Hub for an undriven, steered wheel. Positions run along the axle from the wheel's mounting face, outward positive.

- Brake disc: its 5 mm web lies between hub and wheel, from −5 to 0. Behind the web its hat is 124 mm wide inside.
- Disc and wheel centre on 62 mm and are held by four M12 press-in studs, with 12.5 mm seats on a 100 mm circle.
- Inner bearing 32006 X: outer ring 55 × 13 mm, seated against a shoulder at −27, entered from behind.
- Outer bearing 32005 X: outer ring 47 × 11.5 mm, shoulder at −9, entered from outside.
- Seal 40 × 55 × 7 mm at the back, flush at −52.
- Grease cap for a 47 mm bore, seated at +12.

The wheel carries 1.9 kN at −23, and corners with 1.15 kN sideways at 225 mm radius. 400 a year.

The wheel's load at −23 falls between the two bearings, so neither one overhangs. The hub is turned from C45 bar and zinc plated.

The bores are 0.03 mm under the outer rings, for a press fit. The 55 mm bore runs on to the back and takes the seal. The 47 mm bore runs out to +12 and takes the grease cap. Between the shoulders the bore is 48 mm for 4 mm, then 42 mm, which backs both rings and leaves the roller cages free.

The barrel is 70 mm and the spigot 61.9 mm outside, so about 7.5 mm of wall remains round both bearings.

The flange is 122 mm, which clears the disc's hat by 1 mm all round. Cornering and the wheel's load give 259 + 44 = 303 N m, or up to 3.0 kN at one stud, 15 mm out from the barrel. Over some 40 mm of the 10 mm flange that is about 70 MPa.

CAD program (build123d, mm):

```python
"""Front hub."""

import math
from build123d import *

STUDS, STUD_R, PILOT_D = 4, 50, 62  # PCD 100, M12 x 1.5
HAT_T = 5
HUB_FLANGE_D, HUB_FLANGE_Z, HUB_NOSE, STUD_SEAT_D = 122, -15, 12, 12.5
CARRIER_FACE = -56
CUT, ON_FLOOR = Mode.SUBTRACT, (Align.CENTER, Align.CENTER, Align.MIN)


def rod(d, z0, z1, spots=((0, 0),), mode=Mode.ADD):
    with Locations(*[(x, y, z0) for x, y in spots]):
        Cylinder(d / 2, z1 - z0, align=ON_FLOOR, mode=mode)


def outline(points, plane=Plane.XY):
    """A face through points (u, v) or (u, v, corner radius)."""
    face = Face(Wire.make_polygon([p[:2] for p in points]))
    for u, v, r in (p for p in points if len(p) > 2):
        face = face.fillet_2d(r, [min(face.vertices(), key=lambda q: math.hypot(q.X - u, q.Y - v))])
    return plane * (face if face.normal_at().Z > 0 else -face)


def spun(points, mode=Mode.ADD):
    """Revolves points (radius, z) about z."""
    revolve(outline(points, Plane.XZ), Axis.Z, mode=mode)


def stepped(start, *steps, bore=False, lead=0.5):
    """The line (radius, z) of a shaft or bore made of steps (diameter, end), with a lead-in on each outside corner."""
    out, way = [], -1 if bore else 1
    for k, (d, end) in enumerate(steps):
        stands = lambda j: not 0 <= j < len(steps) or way * (d - steps[j][0]) > 2 * lead
        out += [(d / 2 - way * lead, start), (d / 2, start + lead)] if stands(k - 1) else [(d / 2, start)]
        out += [(d / 2, end - lead), (d / 2 - way * lead, end)] if stands(k + 1) else [(d / 2, end)]
        start = end
    return out


def turned(outside, inside=None):
    spun(outside + (inside[::-1] if inside else [(0, outside[-1][1]), (0, outside[0][1])]))


def ring_of(count, r, first=45):
    return [(r * math.cos(a), r * math.sin(a)) for a in (math.radians(first + 360 * k / count) for k in range(count))]


HUB_BEARINGS, BEARING_PRESS = {"32006": (30, 55, 17, 13, -27, -1), "32005": (25, 47, 15, 11.5, -9, 1)}, 0.03
INNER_CUP_Z, OUTER_CUP_Z, CONE_BACK_Z, CONE_FRONT_Z = *[b[4] for b in HUB_BEARINGS.values()], *[b[4] + b[2] * b[5] for b in HUB_BEARINGS.values()]
HUB_BACK = CARRIER_FACE + 4
CUP_SHOULDER = (48, 42)
CAGE_ROOM = 4
HUB_FACE = [(HUB_FLANGE_D, -HAT_T), (PILOT_D - 0.1, HUB_NOSE)]
FRONT_HUB = stepped(HUB_BACK, (70, HUB_FLANGE_Z), *HUB_FACE), stepped(HUB_BACK, (55 - BEARING_PRESS, INNER_CUP_Z), (CUP_SHOULDER[0], INNER_CUP_Z + CAGE_ROOM), (CUP_SHOULDER[1], OUTER_CUP_Z), (47 - BEARING_PRESS, HUB_NOSE), bore=True)

with BuildPart() as p:
    turned(*FRONT_HUB)
    rod(STUD_SEAT_D, HUB_FLANGE_Z, 0, ring_of(STUDS, STUD_R), CUT)

result = p.part
```
